Under the output gear of a micro servo runs a thin shaft that steadies it from below, turns the angle sensor and carries a loose gear on the way. Heights from its foot:

- 0 to 1.2: sensor rotor, with a D-shaped hole 1.2 across, flat 0.45 from the axis
- 1.5 to 2.9: plastic bush, bore 1.83, with a recess 3.0 across and 0.5 deep above it
- 3.6 to 4.1: a neighbouring wheel's teeth pass 1.06 from the axis
- 4.3 to 6.5: the loose gear, bore 1.43, which must never be pinched
- 6.6 to 8.8: the output gear's socket, 1.39; above it a D hole like the rotor's, up to 10.0

If someone pushes down on the output, the force has to reach the plastic round the bush. Crash load at the bush is 75 N sideways. 100,000 a year, running in grease.

The worst spot is the 1.4 neck just under the output gear, 4.4 above the bush's middle: 75 × 4.4 / 0.27 mm³ ≈ 1200 MPa. Only hardened steel bears that, and with little in hand, so it is stainless 420 at about 1300 MPa yield.

A flange 2.8 across passes a push to the plastic. It is 0.4 thick and lies wholly in the recess, because the neighbouring wheel leaves only 1.06 from the axis just above. There the shaft is 1.8 across and clears the teeth by 0.16.

At 4.3 it steps down to 1.4. The loose gear runs between that shoulder and the output with 0.1 of end play, and the same 1.4 is the press fit in the socket.

Both ends carry a flat on the same side, so sensor and output go together one way only. Heading forms flange and flats from wire without wasting the bar that a 2.8 flange would need; after hardening, the journals are ground.

The part in CadQuery (millimetres):

```python
"""Sensor shaft. The output's lower journal. One flat turns the potentiometer, the other sets its zero in the output gear"""

import cadquery as cq

TOP_SEAM = 16.1
PAD_H = 0.1
LEAD_IN = 0.3
MESH_1_FACE, MESH_2_FACE, MESH_3_FACE = 0.5, 0.6, 1.1
WHEEL_GAPS = (0.3, 0.35, 0.25)
COLLAR_H = 0.1
CHAMFER = 0.15
PAD_TOP = TOP_SEAM + PAD_H
WHEEL_1_Z = PAD_TOP + COLLAR_H
WHEEL_2_Z = WHEEL_1_Z + MESH_1_FACE + WHEEL_GAPS[0]
WHEEL_3_Z = WHEEL_2_Z + MESH_2_FACE + WHEEL_GAPS[1]
WHEEL_4_Z = WHEEL_3_Z + MESH_3_FACE + WHEEL_GAPS[2]
PINION_2_Z = WHEEL_2_Z - COLLAR_H
OUTPUT_Z = WHEEL_4_Z - COLLAR_H
SENSOR_D = 1.4
SOCKET_L = 2.2
BUSH_D, SEAT_D, SEAT_T, SEAT_SUNK = 1.8, 2.8, 0.4, 0.5
KEY_D = 1.2
KEY_FLAT = 0.45
KEY_L = 1.2
POT_Z = 14.1
ROTOR_SUNK = 0.2
SENSOR_Z = POT_Z - ROTOR_SUNK - KEY_L
SENSOR_L = OUTPUT_Z + SOCKET_L + KEY_L - SENSOR_Z


def sensor_profile():
    """(radius, z) of the sensor shaft from its foot up: key, the journal in the deck, flange, the second gear's shoulder and axle, key."""
    seat, shoulder, key = TOP_SEAM - SEAT_SUNK - SENSOR_Z, PINION_2_Z - SENSOR_Z, SENSOR_L - KEY_L
    return [(KEY_D / 2 - CHAMFER, 0), (KEY_D / 2, CHAMFER), (KEY_D / 2, KEY_L), (BUSH_D / 2, KEY_L + LEAD_IN), (BUSH_D / 2, seat), (SEAT_D / 2, seat),
            (SEAT_D / 2, seat + SEAT_T), (BUSH_D / 2, seat + SEAT_T), (BUSH_D / 2, shoulder), (SENSOR_D / 2, shoulder), (SENSOR_D / 2, key),
            (KEY_D / 2, key), (KEY_D / 2, SENSOR_L - CHAMFER), (KEY_D / 2 - CHAMFER, SENSOR_L)]


shaft = (
    cq.Workplane("XZ")
    .polyline([(0, 0), *sensor_profile(), (0, SENSOR_L)])
    .close()
    .revolve(360, (0, 0, 0), (0, 1, 0))
)
flats = (
    cq.Workplane("XY")
    .pushPoints([(KEY_FLAT, 0, 0), (KEY_FLAT, 0, SENSOR_L - KEY_L)])
    .box(KEY_D, KEY_D, KEY_L, centered=(False, True, False))
)

result = shaft.cut(flats)
```
